At the front of an underwater vehicle's tail, a round cover closes the dry space against 2 MPa of sea water at 200 m, about 330 kN, must not yield at the proof pressure of 3 MPa, and cools the electronics behind it. Measured from its wet face, the shell offers a Ø492 recess with a seat at 16 mm, a Ø460 bore from there to 38 mm, and sixteen M5 threads on Ø476 from 11.25°; the cover may reach 75 mm inward. It carries an M20 connector on the axis whose stem suits a 20 mm wall, an M10 vacuum plug at the top (radius 217), and on its dry side a board tray on eight M5 screws (four on Ø410, four on Ø90, all from 45°), a leak probe (M3, 180°) and an earth terminal (M4, 270°), both at radius 205. Build rate: 30 a year.

The cover must be stiff, tight and a good path for heat, so it is milled from 6061-T6, hard anodised and painted. Anodising and paint insulate, so three places are masked and stay bare: the earth terminal's spot with its thread, the tray's seats, and the seat of the flange screw at 11.25°, where a serrated washer bonds the cover to the shell.

Its flange lies on the wet side, so depth presses it onto the seat and the screws only hold it. A spigot with two O-rings, at 24 and 33 mm, seals in the Ø460 bore.

The web is 9 mm thick. Its widest bay is 86 mm between rings, and as a clamped strip it sees 2 × 86² / (2 × 9²) = 91 MPa at 200 m, and 137 MPa at the proof pressure. Eight ribs, 18 mm wide and 66 mm deep over all, carry the load to the rim. They are sized for 150 MPa at most at 200 m, which makes 150 × 3 / 2 = 225 MPa at the proof pressure, under the 240 MPa that 6061-T6 plate bears at least before it yields. The pockets have 16 mm corner radii.

With ribs every 45°, tray, probe, earth and vacuum plug all land on solid metal. The outer threads sit near the rib ends, where the ribs bend least. The ribs also lead the tray's heat to the wet face. Two M6 threads in the flange jack the cover out of its seals.

CAD program (CadQuery, mm):

```python
"""Front bulkhead. Z runs inward from the wet face, X points to the top, and angles run from X towards Y."""

import math
import cadquery as cq


class Bolts:
    """A bolt circle: thread size, radius, number of holes and the angle of the first."""

    def __init__(self, size, r, count, first=0):
        self.size, self.r, self.count, self.first = size, r, count, first

    @property
    def points(self):
        return [polar(self.r, self.first + k * 360 / self.count) for k in range(self.count)]


def polar(r, angle):
    return r * math.cos(math.radians(angle)), r * math.sin(math.radians(angle))


PITCH = {3: 0.5, 4: 0.7, 5: 0.8, 6: 1, 8: 1.25, 10: 1.5}
TAP_DRILL = {3: 2.5, 4: 3.3, 5: 4.2, 6: 5, 8: 6.8, 10: 8.5}
CLEARANCE = {3: 3.4, 4: 4.5, 5: 5.5, 6: 6.6, 8: 9}
COUNTERBORE = {3: 6, 4: 8, 5: 9.5, 6: 11}
THREAD_DEPTH = {size: 2 * size + 2 * pitch for size, pitch in PITCH.items()}
DRILL_POINT = 140
EDGE = 0.5
HULL_PLAY = 0.1  # a side, of the spigots in the tail cone: the anodising of bore and spigot takes 0.04 of it
SQUEEZE, GLAND = 0.2, 1.25  # O-rings: squeeze, groove width in cords


def point_length(d, angle=DRILL_POINT):
    return d / 2 / math.tan(math.radians(angle / 2))


FRONT_RECESS_R = 246
FRONT_FLANGE = 16
FRONT_BORE_R = 230
FRONT_BOLTS = Bolts(5, 238, 16, 11.25)
FRONT_THICK, FRONT_WEB, FRONT_HEAD_SEAT = 66, 9, 5.5
RIBS, RIB_WIDTH, RIB_FILLET, BAYS = 8, 18, 16, ((55, 125), (135, 221))  # 150 MPa at most at 200 m, so that nothing yields at the proof pressure
RIB_END_R = 205  # screws go into the ribs out here, where these hardly bend
FRONT_CORD, FRONT_SEALS, JACK_BOLTS = 4, (24, 33), Bolts(6, FRONT_BOLTS.r, 2, 90)
STEM_HOLE = 20.5
STEM_WALL = 20
NUT_ROOM_D = 46
VENT_AT, VENT_SIZE, VENT_THREAD, VENT_RECESS_D, VENT_RECESS = polar(217, 0), 10, 14, 20, 6  # where a rib spreads into the rim
PROBE_AT = polar(RIB_END_R, 180)
PROBE_SCREW = 3
EARTH_AT = (0, -RIB_END_R)
EARTH_SCREW = 4
EARTH_THREAD = 6.5
FRONT_OUTLINE = [(STEM_HOLE / 2, 0), (FRONT_RECESS_R - 0.3, 0), (FRONT_RECESS_R - 0.3, FRONT_FLANGE), (FRONT_BORE_R - HULL_PLAY, FRONT_FLANGE),
                 (FRONT_BORE_R - HULL_PLAY, FRONT_THICK), (NUT_ROOM_D / 2, FRONT_THICK), (NUT_ROOM_D / 2, STEM_WALL), (STEM_HOLE / 2, STEM_WALL)]
TRAY_BOLTS = Bolts(5, RIB_END_R, 4, 45), Bolts(5, 45, 4, 45)


def revolved(outline):
    """The solid of an outline turned about Z."""
    return cq.Workplane("XZ").polyline(outline).close().revolve(360, (0, 0, 0), (0, 1, 0))


def seal_groove(bore_r, cord):
    """Width and floor radius of the groove for an O-ring that seals in this bore."""
    return round(GLAND * cord, 1), bore_r - cord * (1 - SQUEEZE)


def tapped(size, depth=None):
    """A tapped hole down from the origin, with the drill's point below it."""
    depth = depth or THREAD_DEPTH[size]
    drill = TAP_DRILL[size]
    drilled = depth + 2 * PITCH[size]
    return revolved([(0, 0), (size / 2, 0), (size / 2, -depth), (drill / 2, -depth),
                     (drill / 2, -drilled), (0, -drilled - point_length(drill))])


def bay(r0, r1):
    """One pocket between the ribs of the front bulkhead."""
    half = 180 / RIBS
    x, y = polar(RIB_WIDTH / 2 / math.sin(math.radians(half)), half)
    dx, dy = polar(2 * r1, 2 * half)
    floor = cq.Workplane("XY", origin=(0, 0, FRONT_WEB))
    wedge = floor.polyline([(x, y), (x + 2 * r1, y), (x + dx, y + dy)]).close().extrude(FRONT_THICK)
    return floor.circle(r1).circle(r0).extrude(FRONT_THICK).intersect(wedge).edges("|Z").fillet(RIB_FILLET)


bulkhead = revolved(FRONT_OUTLINE)
bulkhead = bulkhead.faces(">Z").edges(cq.selectors.RadiusNthSelector(-1)).chamfer(2 * EDGE)

width, floor_r = seal_groove(FRONT_BORE_R, FRONT_CORD)
for z in FRONT_SEALS:
    bulkhead = bulkhead.cut(
        cq.Workplane("XY", origin=(0, 0, z - width / 2)).circle(FRONT_BORE_R + 0.5).circle(floor_r).extrude(width)
    )

for r0, r1 in BAYS:
    pocket = bay(r0, r1)
    for k in range(RIBS):
        bulkhead = bulkhead.cut(pocket.rotate((0, 0, 0), (0, 0, 1), k * 360 / RIBS))

bulkhead = (
    bulkhead.faces("<Z").workplane(origin=(0, 0, 0))
    .pushPoints(FRONT_BOLTS.points)
    .cboreHole(CLEARANCE[FRONT_BOLTS.size], COUNTERBORE[FRONT_BOLTS.size], FRONT_HEAD_SEAT + 0.5)
    # Two screws jack it out of its seals
    .pushPoints(JACK_BOLTS.points)
    .hole(JACK_BOLTS.size)
    # The seat and thread of a vacuum plug, and the way on to the dry room
    .pushPoints([VENT_AT])
    .cboreHole(TAP_DRILL[VENT_SIZE], VENT_RECESS_D, VENT_RECESS)
    .pushPoints([VENT_AT])
    .hole(VENT_SIZE, VENT_RECESS + VENT_THREAD)
)

for points, hole in (
    (TRAY_BOLTS[0].points + TRAY_BOLTS[1].points, tapped(TRAY_BOLTS[0].size)),
    ([PROBE_AT], tapped(PROBE_SCREW)),
    ([EARTH_AT], tapped(EARTH_SCREW, EARTH_THREAD)),
):
    for x, y in points:
        bulkhead = bulkhead.cut(hole.translate((x, y, FRONT_THICK)))

# All edges of the wet face are broken
bulkhead = bulkhead.faces("<Z").edges().chamfer(EDGE)

result = bulkhead
```
